When a plastering machine nears the ceiling, a roller on the end of a rod touches it first and is pushed down. This part holds the roller on the rod.

- The rod is 12.7 mm round, and its end face meets the part's back squarely, on the centre line.
- Roller: 44 mm across, 30 mm wide, turning on a sleeve 10 mm across and 32 mm long. An M6 screw through the sleeve clamps the assembly. Its axis lies 28 mm in front of the rod's end, square to the rod.
- The rod meets the ceiling anywhere from 60 degrees raised down to level; only the roller may touch.
- Load: 150 N on the roller, if one rod meets the ceiling alone.
- Wet mortar drips on it.
- 400 a year.

A U of folded sheet does the job in one piece. I cut it from 3.04 mm S235, fold it to 32 mm inside, and weld its back to the rod; zinc goes on afterwards.

The gap equals the sleeve's length, so the screw clamps the legs on the sleeve and the 30 mm roller keeps 1 mm free each side. The legs carry plain 6.6 mm holes.

The roller must always be first at the ceiling. I keep the legs 28 mm high, so the roller stands 8 mm proud above and below, and end them 9 mm past the axis, where the roller reaches 22 mm. The front corners are then under 17 mm from the axis, inside the roller's outline at any angle.

Behind, 3 mm remain between roller and back. That is the closest I go with the axis at 28 mm and a roller that picks up mortar.

The model, in build123d:

```python
"""Roller fork."""

from math import atan2, cos, degrees, pi, radians, sin
from build123d import *

T_WALL = 3.04
CLEAR = {4: 4.5, 6: 6.6, 8: 9, 10: 10.5, 12: 13, 16: 17}
FORK_GAP = 32
FORK_REACH = 28
FORK_W = FORK_GAP + 2 * T_WALL
CUT = Mode.SUBTRACT


def polar(r, angle, about=(0, 0)):
    return about[0] + r * cos(radians(angle)), about[1] + r * sin(radians(angle))


def side(x=0):
    """Side view: (y, z), extruded toward +X."""
    return Plane.YZ.offset(x)


def plan(z=0):
    return Plane.XY.offset(z)


def outline(plane, points):
    """A closed sketch; a third number rounds that corner."""
    with BuildSketch(plane) as sketch:
        Polygon(*[p[:2] for p in points], align=None)
        for x, y, r in (p for p in points if len(p) == 3 and p[2]):
            fillet(sketch.vertices().sort_by_distance((x, y, 0))[0], r)
    return sketch.sketch


def folded(line, t, r=None):
    """Section of a bent sheet that lies to the left of the line, with inside radius r."""
    r = r or t
    ways = [atan2(b[1] - a[1], b[0] - a[0]) for a, b in zip(line, line[1:])]
    near, far = [], []
    for point, a, b in zip(line, ways[:1] + ways, ways + ways[-1:]):
        turn = (b - a + pi) % (2 * pi) - pi
        radii = (0, 0) if abs(turn) < 1e-6 else (r + t, r) if turn > 0 else (r, r + t)
        near.append((*point, radii[0]))
        far.append((*polar(t / cos(turn / 2), degrees(a + turn / 2) + 90, point), radii[1]))
    return near + far[::-1]


def prism(plane, points, depth, mode=Mode.ADD):
    extrude(outline(plane, points), amount=depth, dir=plane.z_dir, mode=mode)


def bosses(plane, points, d, depth, mode=Mode.ADD):
    with BuildSketch(plane) as sketch:
        with Locations(*points):
            Circle(d / 2)
    extrude(sketch.sketch, amount=depth, dir=plane.z_dir, mode=mode)


def holes(plane, points, d, depth):
    bosses(plane, points, d, depth, CUT)


x, y = FORK_W / 2, -FORK_REACH - 9
with BuildPart() as p:
    prism(plan(-14), folded([(x, y), (x, 0), (-x, 0), (-x, y)], T_WALL), 28)
    holes(side(-x), [(-FORK_REACH, 0)], CLEAR[6], FORK_W)

result = p.part
```
